A snowman's plastic body needs a level support near its lower end. At that height the shell's inside is an oval about 325 mm from the axis at the sides and 280 mm at front and back, and it slopes inward below. The support must leave 2 to 5 mm to the shell for a bead of elastic adhesive. Four spokes reach out to it from the frame: their ends lie 312 mm from the axis at the sides and 271 mm at front and back. Eight upright ribs touch its inner side, 30° and 65° from front and back. It carries about 35 N of the skin's weight, spread along it. Condensation is likely. Quantity: 12 a year.

Rolled rod suits this: one closed ring, no tool, and a round surface that an adhesive bead can wrap. I use 6 mm S235 rod. Each quarter, about 460 mm between spokes, carries 9 N; even as a simply supported span that bends it with only 9 × 460 / 8 = 520 N mm, or 24 MPa.

A true ellipse changes its radius all the way round. Four tangent arcs come close enough and need only two roller settings: 229 mm over 70° at each side and 334 mm over 110° at front and back. The centre line then lies 315 mm out at the sides and 274 mm at front and back, so the rod's inner side meets the spoke ends.

The ends meet where a side arc stops, 1 mm apart, for a butt weld. The ring is painted with the cage.

CAD program (FreeCAD, mm):

```python
"""Hip hoop."""

import math
import FreeCAD as App
import Part
from FreeCAD import Vector

ROD = 6
HOOPS = [(420, 315, 274), (590, 398, 350), (1005, 370, 322), (1156, 293, 253)]  # height, half width, half depth; 2 to 5 inside the skin
HOOP_TURN, WELD_GAP = 35, 1  # a hoop's side arcs span this each way, and its ends stand this far apart


def hoop_arcs(a, b):
    """An oval of four arcs: the radius at its sides, and at front and back."""
    c, s = math.cos(math.radians(HOOP_TURN)), math.sin(math.radians(HOOP_TURN))
    more = (a - b) / (c + s - 1)
    return a - more * c, a - more * c + more


def hoop_path(hoop):
    """Its ends meet at the end of a side arc."""
    _, a, b = hoop
    small, large = hoop_arcs(a, b)
    up = Vector(0, 0, 1)
    gap = math.degrees(WELD_GAP / large)
    return Part.Wire([
        Part.makeCircle(small, Vector(a - small, 0, 0), up, -HOOP_TURN, HOOP_TURN),
        Part.makeCircle(large, Vector(0, b - large, 0), up, HOOP_TURN, 180 - HOOP_TURN),
        Part.makeCircle(small, Vector(small - a, 0, 0), up, 180 - HOOP_TURN, 180 + HOOP_TURN),
        Part.makeCircle(large, Vector(0, large - b, 0), up, 180 + HOOP_TURN, 360 - HOOP_TURN - gap),
    ])


path = hoop_path(HOOPS[0])
d = ROD

first = path.Edges[0]
start = first.valueAt(first.FirstParameter)
along = first.tangentAt(first.FirstParameter)
profile = Part.Wire([Part.makeCircle(d / 2, start, along)])

result = path.makePipeShell([profile], True, False)
Part.show(result)
```
